Each forearm of a small dancing robot ends in a simple hand that doesn't grip, but to which pupils tie props of up to 50 g. It mounts on the flat end of the elbow's bracket, 20 mm wide, 40 mm long along the elbow axis and 22 mm from it, by four M3 bolts on a 14 mm circle, in a square parallel to the end's edges; the elbow swings 90° each way and can press the fingertips against an obstacle with its full 1.47 N m. For indoor use; 2,000 are needed a year, and the fingertips should end near the forearm's centreline, no more than 90 mm from the elbow axis.

One strip of 1.5 mm 5052 makes flange, palm and fingers, laser-cut and folded twice on the brake. A mould or die isn't worth it for 2,000 a year.

The palm rises at the edge of the bolted flange, which leaves the bolts open to a tool. After 31 mm the fingers bend back by 22°, so the tip ends within 2 mm of the centreline, 82 mm from the elbow axis.

At that distance the stalled elbow presses with 1,470 / 82 = 18 N. The hand is 37 mm wide, tapering to 20 mm at the tip. Windows in palm and fingers take the prop's ties. The weakest section is at the palm window's wide end, where 16 mm of sheet remains: 18 × 36 = 650 N mm gives about 107 MPa, against a yield of about 190 MPa. The bolt holes near the bend are drilled after folding.

The model, in CadQuery:

```python
"""Hand. z = 0 is the flange's face on the elbow's bracket, 22 mm from the elbow axis, which runs along y; the fingers point to +z."""

import math

import cadquery as cq

T = 1.5  # sheet
BEND_R = 1.5  # inside the bends
M3_HOLE = 3.2
DISC_CIRCLE = 14
STRAP_W = 20
HOLDER_R = 2
HAND_OUT, HAND_W, HAND_TIP_W = 11.5, 37, 20  # the widths carry the elbow's stall torque
PALM_L, FINGER_L, FINGER_BEND = 31, 31, 22
HAND_WINDOW = (7, 24, 21, 7)  # from and to, off the knuckle; width at each end

x = HAND_OUT - T / 2
bend = math.radians(FINGER_BEND)
finger = cq.Plane(
    origin=(x, 0, PALM_L),
    xDir=(-math.sin(bend), 0, math.cos(bend)),
    normal=(-math.cos(bend), 0, -math.sin(bend)),
)
palm = cq.Plane(origin=(x, 0, PALM_L), xDir=(0, 0, -1), normal=(1, 0, 0))
near, far, wide, narrow = HAND_WINDOW

# the bent sheet, first with sharp bends
miter = T / 2 * math.tan(bend / 2)
tip_out = finger.toWorldCoords((FINGER_L, 0, -T / 2))
tip_in = finger.toWorldCoords((FINGER_L, 0, T / 2))
heel_out, heel_in = (HAND_OUT, 0), (HAND_OUT - T, T)
knuckle_out, knuckle_in = (HAND_OUT, PALM_L + miter), (HAND_OUT - T, PALM_L - miter)
hand = (
    cq.Workplane("XZ")
    .polyline([
        (-STRAP_W / 2, 0),
        heel_out,
        knuckle_out,
        (tip_out.x, tip_out.z),
        (tip_in.x, tip_in.z),
        knuckle_in,
        heel_in,
        (-STRAP_W / 2, T),
    ])
    .close()
    .extrude(HAND_W / 2, both=True)
)
for (px, pz), radius in (
    (heel_out, BEND_R + T),
    (heel_in, BEND_R),
    (knuckle_out, BEND_R + T),
    (knuckle_in, BEND_R),
):
    hand = hand.edges(cq.selectors.NearestToPointSelector((px, 0, pz))).fillet(radius)
hand = hand.edges("|Z").edges("<X").fillet(HOLDER_R)

for side in (1, -1):  # the finger tapers
    taper = (
        cq.Workplane(finger)
        .polyline([
            (near / 2, side * HAND_W / 2),
            (FINGER_L, side * HAND_TIP_W / 2),
            (FINGER_L, side * HAND_W),
            (near / 2, side * HAND_W),
        ])
        .close()
        .extrude(T, both=True)
    )
    hand = hand.cut(taper)
for side in (1, -1):
    corner = finger.toWorldCoords((FINGER_L, side * HAND_TIP_W / 2, 0)).toTuple()
    hand = hand.edges(cq.selectors.NearestToPointSelector(corner)).fillet(HOLDER_R)

window = (
    cq.Sketch()
    .polygon([
        (near, wide / 2),
        (near, -wide / 2),
        (far, -narrow / 2),
        (far, narrow / 2),
        (near, wide / 2),
    ])
    .vertices("<X")
    .fillet(2.5)
    .reset()
    .vertices(">X")
    .fillet(2)
    .reset()
)
for plane in (palm, finger):
    hand = hand.cut(cq.Workplane(plane).placeSketch(window).extrude(T, both=True))

web_bolts = (
    cq.Workplane("XY")
    .polarArray(DISC_CIRCLE / 2, 45, 360, 4)
    .circle(M3_HOLE / 2)
    .extrude(T)
)
result = hand.cut(web_bolts)
```
